At the end of each drone arm one piece joins tube, motor and landing leg. Datum: the tube's axis (x, outward) meets the rotor's (z, up).

- Tube: 11 mm outside, ending at x −20 behind a bush with a 1 mm flange and a 6 mm spigot. A 2 mm cross pin at x −26, z −3.3 sets its angle.
- Motor: 31 mm across, base at z 7, M3 threads at x ±8 and y ±9.5, screwed from below. Three 1.7 mm leads rise through a 4.4 x 8 mm grommet at x −14.3. It needs cooling air.
- Leg socket: 10.8 mm wide, x −16.4 to 3, pushed up from below until its flange stops at z −13; M2 cross screw at x −13.2, z −9.

Loads: 8.5 N of lift; landing puts 85 N up the leg, whose foot is at x 3, and a drifting one also drags the foot with 60 N sideways, 85 mm below the datum. Outdoors. 800 a year.

Three accurate seats at right angles call for one milled piece. 6061 is strong enough: a landing that drags the foot outward gives at most 60 N × 85 mm + 85 N × 29 mm = 7.6 N m at the cross pin, and the tube socket's weakest section, which is there, has about 295 mm³, so 26 MPa. It is anodised, with the seats masked.

The tube is bonded in a socket 15 mm long and 11.1 mm in bore. The pin's hole is drilled before the socket that it crosses, so the drill does not break into a void.

The motor stands on a 30 mm table with a 2.5 mm floor. Below, the table is hollowed to a 1.6 mm rim, which saves mass and hides the screw heads. Two 6 mm vents let air into the motor. The 7 mm centre hole does not, as the motor's bearing closes it; it leaves room for the shaft's end.

Two cheeks, 3.5 mm thick and 11 mm apart, reach down to z −13. They guide the leg socket, and their ends take its upward push. The cross screw keeps it in. The slot is open outward, so the screw also stops the socket from tipping when the foot drags. Outward is the worse way, as the push then adds to the drag: 60 N × 76 mm + 85 N × 8 mm, over the 8.2 mm from the screw to the cheeks' outer end at x −5, is about 640 N, or 155 MPa of shear in the screw's two sections.

The model, in build123d:

```python
"""Motor mount."""

from functools import cache
from math import atan2, cos, degrees, hypot, radians, sin
from build123d import *

SIDES = (1, -1)
CLEAR = {1.6: 1.8, 2: 2.2, 2.5: 2.7, 3: 3.2}
LEAD_IN = 0.4
CORNER_R = 2.1  # inside corners of milled pockets


def polar(radius, angle):
    return radius * cos(radians(angle)), radius * sin(radians(angle))


SOCKET_D = 11.1
WIRE_HOLE = 7
ROOT_W = 15
ROOT_H = 14
BUSH_D = 6
TABLE_D, TABLE_T, TABLE_FLOOR = 30, 7, 2.5
MOUNT_END, TUBE_END, NECK_W, CHEEK_END, CHEEK_Z, SLOT_W, SLOT_END = -34, -19, 18, -5, -13, 11, -16.5
CROSS_PIN = (-26, -3.3)
CROSS_HOLE = 2.05
LEG_SCREW = (-13.2, -9)
SOCKET_BEVEL, BEVEL_END, BEVEL_TOOL, SOCKET_NOTCH = 1.8, -22.5, 2.4, (2.6, 1.2)
LEAD_X = -14.3
LEAD_SLOT = 4.4
LEAD_PITCH = 1.8
MOTOR_HOLES = [(8, 0), (0, 9.5), (-8, 0), (0, -9.5)]  # M3 on the standard 16 x 19 cross
TABLE_VENTS, VENT_D = [polar(9.5, a) for a in (-45, 45)], 6


def rect(u0, u1, v0, v1, r=0):
    with BuildSketch() as sketch:
        with Locations(((u0 + u1) / 2, (v0 + v1) / 2)):
            RectangleRounded(abs(u1 - u0), abs(v1 - v0), r) if r else Rectangle(abs(u1 - u0), abs(v1 - v0))
    return sketch.sketch


def circles(d, at=((0, 0),), bore=0):
    with BuildSketch() as sketch:
        with Locations(*[tuple(p[:2]) for p in at]):
            Circle(d / 2)
            if bore:
                Circle(bore / 2, mode=Mode.SUBTRACT)
    return sketch.sketch


def slot(width, *points):
    """A slot with round ends along the points."""
    with BuildSketch() as sketch:
        for (u0, v0), (u1, v1) in zip(points, points[1:]):
            with Locations(((u0 + u1) / 2, (v0 + v1) / 2)):
                SlotCenterToCenter(hypot(u1 - u0, v1 - v0), width, rotation=degrees(atan2(v1 - v0, u1 - u0)))
    return sketch.sketch


def poly(*points):
    """A polygon; a third number rounds that corner."""
    if sum(a[0] * b[1] - a[1] * b[0] for a, b in zip(points, points[1:] + points[:1])) < 0:
        points = points[::-1]
    with BuildSketch() as sketch:
        Polygon(*[p[:2] for p in points], align=None)
        for p in points:
            if len(p) > 2 and p[2]:
                fillet(sketch.vertices().sort_by_distance((p[0], p[1], 0))[0], p[2])
    return sketch.sketch


def pad(sketch, axis, start, end, on=Location(), mode=Mode.ADD):
    """Extrudes along x (sketch in y, z), y (sketch in x, z) or z (sketch in x, y)."""
    low, high = sorted((start, end))
    plane = {"x": Plane.YZ.offset(low), "y": Plane.XZ.offset(-high), "z": Plane.XY.offset(low)}[axis]
    place = on * plane.location
    return extrude(sketch.moved(place), high - low, dir=Plane(place).z_dir, mode=mode)


def cut(sketch, axis, start, end, on=Location()):
    return pad(sketch, axis, start, end, on, Mode.SUBTRACT)


def spin(*profile, on=Location(), mode=Mode.ADD):
    """Revolves a profile of (radius, z) about z."""
    return revolve(poly(*profile).moved(on * Plane.XZ.location), Axis.Z.located(on), mode=mode)


def lead_in(d, mouth, size=LEAD_IN):
    """Chamfers a bore; mouth looks out of it."""
    spin((0, 0), (d / 2 + size, 0), (d / 2, -size), (0, -size), on=mouth, mode=Mode.SUBTRACT)


def seat(point, direction):
    """The place of a fastener whose head looks along direction."""
    return Plane(origin=point, z_dir=direction).location


X = Vector(1, 0, 0)


def lead_slot(width, x=0):
    return slot(width, (x, -LEAD_PITCH), (x, LEAD_PITCH))


@cache
def make_motor_mount():
    half, neck, top = ROOT_W / 2, NECK_W / 2, ROOT_H / 2
    floor, room = TABLE_T - TABLE_FLOOR, TABLE_D / 2 - 1.6
    with BuildPart() as mount:
        pad(circles(TABLE_D), "z", 0, TABLE_T)
        pad(poly((MOUNT_END, -half), (TUBE_END - 1.5, -half), (TUBE_END, -neck), (CHEEK_END, -neck), (CHEEK_END, neck), (TUBE_END, neck), (TUBE_END - 1.5, half), (MOUNT_END, half)), "z", -top, top)
        pad(rect(TUBE_END, CHEEK_END, -neck, neck), "z", CHEEK_Z, -top)
        # Slot for the leg socket, and room for the heads of the motor screws
        cut(rect(SLOT_END, 0, -SLOT_W / 2, SLOT_W / 2, CORNER_R + 0.4), "z", CHEEK_Z, floor)
        cut(poly((-4, -room, 2.5), (room, -room, room - 0.1), (room, room, room - 0.1), (-4, room, 2.5)), "z", 0, floor)
        cut(circles(CLEAR[3], MOTOR_HOLES), "z", floor, TABLE_T)
        cut(circles(WIRE_HOLE), "z", floor, TABLE_T)
        cut(circles(VENT_D, TABLE_VENTS), "z", floor, TABLE_T)
        cut(lead_slot(LEAD_SLOT, LEAD_X), "z", floor, TABLE_T)
        # Tube socket with its cross pin
        cut(circles(SOCKET_D), "x", MOUNT_END, TUBE_END)
        lead_in(SOCKET_D, seat((MOUNT_END, 0, 0), -X))
        cut(circles(BUSH_D), "x", TUBE_END, SLOT_END + 1)
        cut(circles(CROSS_HOLE, [CROSS_PIN]), "y", -half, half)
        for side in SIDES:  # bevel along the socket's top edge, and a notch in its lower edge
            spin((0, 0), (BEVEL_TOOL, 0), (0, -BEVEL_TOOL), on=Pos(BEVEL_END, side * (half - SOCKET_BEVEL + BEVEL_TOOL), top), mode=Mode.SUBTRACT)
            cut(poly((side * (half - SOCKET_BEVEL), top), (side * half, top), (side * half, top - SOCKET_BEVEL)), "x", MOUNT_END, BEVEL_END)
            cut(slot(SOCKET_NOTCH[0], (CROSS_PIN[0], -top - 1), (CROSS_PIN[0], 0.5 - top)), "y", side * (half - SOCKET_NOTCH[1]), side * half)
        # Side windows and the leg's cross screw
        cut(rect(-14, -8, -4.5, -0.1, CORNER_R), "y", -neck, neck)
        cut(circles(4, [LEG_SCREW]), "y", neck - 2, neck)
        cut(circles(CLEAR[2], [LEG_SCREW]), "y", 0, neck)
        cut(circles(2, [LEG_SCREW]), "y", -neck, 0)
    return mount.part


result = make_motor_mount()
```
